This rod links an air piston to the yoke that carries the tool. Separate guides take all side load.

Zero is the flat floor of the piston's seat. The seat is 6 H8, 3.2 mm deep, and needs sealing against 10 bar with an O-ring 4.6 x 0.8. An M3 screw comes 5.1 mm through the floor. The yoke's flat back is at 68.5 mm, and another M3 screw comes 5.5 mm through it. Both are tightened to 1.2 N·m, about 2 kN.

In between, the rod slides 50 mm through a 6 mm bronze bush and a rubber seal with a wiper. With the yoke back, the wiper's edge is 4.5 mm from the yoke. The seal is slipped on over the yoke end.

The knock at the end of stroke is about 1 kN. A fitter must be able to hold the rod while tightening. Damp dust outside; 2,000 a year.

Damp dust on a surface that slides through a seal calls for stainless steel. I take 303, which turns and taps well, and grind it to 5.97 h7 and Ra 0.4 for the seal's sake.

The rod is 68.5 mm long, flat at both ends, and bears directly on piston and yoke. Each end has an M3 thread 6.5 mm deep. The O-ring groove, 4.75 mm in diameter and 1.1 mm wide, starts 0.9 mm from the piston end and so lies inside the seat. It leaves 0.9 mm of wall round the thread. The screw's 2 kN loads that ring, 10.7 mm² in section, to about 190 MPa, and the knock's 1 kN brings it to about 280 MPa. Soft 303 yields at about 240 MPa, so the bar must be ordered cold-drawn, with a yield strength of at least 400 MPa. This remains the spot to test.

At the yoke end are two flats, 5 mm across, for a thin spanner. They run out in a 3 mm radius, so the seal slides over without being cut. They end 3.6 mm from the yoke, short of the wiper.

The part in FreeCAD (millimetres):

```python
"""Piston rod."""

import math
import FreeCAD as App
import Part
from FreeCAD import Vector

CORE = {3: 2.5, 4: 3.3, 5: 4.2, 6: 5, 8: 6.8}  # tap drills
DRILL_ANGLE = 140
SINK = 0.25  # countersinks stand this far beyond a thread
LEAD = 0.3  # lead-in of seats and spigots
STROKE = 50
BODY_L = 88
REAR_STOP, FRONT_STOP = 10, 75.5  # the caps' inner faces
CUSHION_T = 2
HUB_H = 1.2
PISTON_Y = REAR_STOP + CUSHION_T
PISTON_L = FRONT_STOP - CUSHION_T - STROKE - PISTON_Y
ROD_SEAT = 3.2
ROD_D, ROD_PLAY, ROD_THREAD, ROD_DRILL = 6, 0.03, 6.5, 8
ROD_GROOVE_AT = 0.9
ROD_GROOVE_W = 1.1
ROD_GROOVE_D = 4.75
ROD_FLATS, ROD_FLAT_L, ROD_FLAT_R = 5, 2, 3  # the flats run out in a curve, over which the rod seal is slid
ROD_Y = PISTON_Y + PISTON_L + HUB_H - ROD_SEAT
YOKE_GAP = 2
YOKE_Y = BODY_L + YOKE_GAP
ROD_L = YOKE_Y - ROD_Y


def turned(profile):
    """Revolves a half section, given as (diameter, z), about z."""
    points = [Vector(d / 2, 0, z) for d, z in profile]
    face = Part.Face(Part.makePolygon(points + points[:1]))
    return face.revolve(Vector(0, 0, 0), Vector(0, 0, 1), 360)


def point_of(d):
    """Height of a drill's point."""
    return d / 2 / math.tan(math.radians(DRILL_ANGLE / 2))


def tapped(m, thread, drill):
    """A countersunk blind thread down from z = 0, with its tap drill's hole."""
    return turned([(0, 0), (m + 2 * SINK, 0), (m, -SINK), (m, -thread),
                   (CORE[m], -thread), (CORE[m], -drill), (0, -drill - point_of(CORE[m]))])


def flat(side):
    """What a spanner flat takes off the rod, on the side -1 or 1 of x."""
    inner, middle, outer = [side * (ROD_FLATS / 2 + r) for r in (0, ROD_FLAT_R, 2 * ROD_FLAT_R)]
    low, top = ROD_L - ROD_FLAT_L, ROD_L + ROD_FLAT_L
    a, b = Vector(inner, -ROD_D, low), Vector(outer, -ROD_D, low)
    runout = Part.Arc(a, Vector(middle, -ROD_D, low - ROD_FLAT_R), b).toShape()
    sides = Part.makePolygon([b, Vector(outer, -ROD_D, top), Vector(inner, -ROD_D, top), a])
    return Part.Face(Part.Wire([runout] + sides.Edges)).extrude(Vector(0, 2 * ROD_D, 0))


d, thread = ROD_D - ROD_PLAY, tapped(3, ROD_THREAD, ROD_DRILL)
bar = turned([(0, 0), (d - 2 * LEAD, 0), (d, LEAD), (d, ROD_GROOVE_AT), (ROD_GROOVE_D, ROD_GROOVE_AT), (ROD_GROOVE_D, ROD_GROOVE_AT + ROD_GROOVE_W),
              (d, ROD_GROOVE_AT + ROD_GROOVE_W), (d, ROD_L - LEAD), (d - 2 * LEAD, ROD_L), (0, ROD_L)])
rod = bar.cut(thread.rotated(Vector(0, 0, 0), Vector(1, 0, 0), 180))
rod = rod.cut(thread.translated(Vector(0, 0, ROD_L)))
for side in (-1, 1):  # spanner flats
    rod = rod.cut(flat(side))

result = rod
Part.show(result)
```
